A camera senses people by their body heat, and this part gathers that heat onto a sensor element 1.9 mm above a circuit board, from several zones of the room. It looks out through a hole of 9.5 mm in a spherical face of 42.2 mm radius, whose centre lies 32 mm behind the board's front and 15.5 mm below the hole's axis; the face turns under a fixed shell of 43 mm inner radius, which the part must never touch. Between board and face there is 1 mm of room to hold it, with a 1.3 mm keyway below the hole, and lamp lenses begin 6.1 mm to either side. Indoors, 50,000 a year.

Glass and most clear plastics block infrared at 10 µm, so I use black polyethylene, which passes it. One moulding serves as window and lens.

The crown is a sphere of 7 mm radius that leans up by 22° with the face. Its top reaches 42.3 mm from the face's centre, which leaves 0.7 mm under the shell. The outside stays smooth; seven lenslets stand out on the inside, one in the middle and six round it at 2.1 mm, each focused on the element.

A thinner wall would absorb less, but I don't expect under 0.8 mm to fill in our tool. The range must be tested.

A 1 mm flange is trapped between face and board. I cut it to 10.8 mm across so that it clears the lamp lenses, and a 1.2 mm key keeps the lean upright.

The model, in CadQuery:

```python
"""PIR dome. The origin is on the hole's axis at the board's front; z points out through the hole, and y is up."""

from math import cos, radians, sin, sqrt, tan
import cadquery as cq

DRAFT = 0.6
DRUM_R = 42.2
PIR_Z = 15.5
PIR_R = 4.7
PIR_RISE = 22
PIR_CROWN = 7  # the crown's outer radius; its top stands 0.1 beyond the face, whatever this radius is
PIR_WALL = 0.8
PIR_ELEMENT, PIR_INDEX = 1.9, 1.53  # the element's height over its board; polyethylene at 10 um
FACET_T, FACET_PITCH, FACET_DROP = 1.1, 2.1, 0.4  # seven lenslets inside the crown
FLANGE_T = 1
LAMP_BOARD_Y = -31
LAMP_BOARD_T = 1
SLOPE = tan(radians(DRAFT))
LAMP_FACE = LAMP_BOARD_Y - LAMP_BOARD_T


def on_circle(radius, angle):
    return (radius * cos(radians(angle)), radius * sin(radians(angle)))


CROWN_AHEAD, CROWN_UP = on_circle(DRUM_R + 0.1 - PIR_CROWN, PIR_RISE)
CROWN_CENTRE = cq.Vector(0, CROWN_UP - PIR_Z, CROWN_AHEAD + LAMP_FACE)


def pir_form(inset):
    """The dome, whose crown leans up with the face."""
    crown = cq.Workplane("XZ", origin=CROWN_CENTRE.toTuple()).sphere(PIR_CROWN - inset)
    base = (
        cq.Workplane("XY", origin=(0, CROWN_CENTRE.y, -1))
        .circle(PIR_CROWN + 3)
        .extrude(CROWN_CENTRE.z + 1)
    )
    side = cq.Workplane(obj=cq.Solid.makeCone(PIR_R - inset, PIR_R - inset - 12 * SLOPE, 12))
    return crown.union(base).intersect(side)


def make_pir_dome():
    """Of the black polyethylene that passes infrared. Each lenslet focuses one zone of the room on the element."""
    room = pir_form(PIR_WALL)
    for x, y in [(0, 0)] + [on_circle(FACET_PITCH, angle) for angle in range(0, 360, 60)]:
        y -= FACET_DROP + CROWN_CENTRE.y
        apex = cq.Vector(x, y, sqrt((PIR_CROWN - FACET_T) ** 2 - x**2 - y**2))
        focus = (CROWN_CENTRE + apex - cq.Vector(0, 0, PIR_ELEMENT)).Length
        radius = 1 / (1 / (PIR_INDEX - 1) / focus - 1 / PIR_CROWN)
        centre = CROWN_CENTRE + apex + apex.normalized() * radius
        plane = cq.Plane(origin=centre, xDir=apex, normal=apex.cross(cq.Vector(0, 1, 0)))
        room = room.cut(cq.Workplane(plane).sphere(radius))

    flange = (
        cq.Workplane("XY")
        .circle(PIR_R + 1.1)
        .extrude(FLANGE_T)
        .intersect(cq.Workplane("XY").box(2 * PIR_R + 1.4, 20, FLANGE_T, centered=(True, True, False)))
    )
    key = (
        cq.Workplane("XY", origin=(0, -PIR_R - 1, 0))
        .box(1.2, 1.5, FLANGE_T + 2, centered=(True, False, False))
    )
    return flange.union(key).union(pir_form(0)).cut(room)


result = make_pir_dome()
```
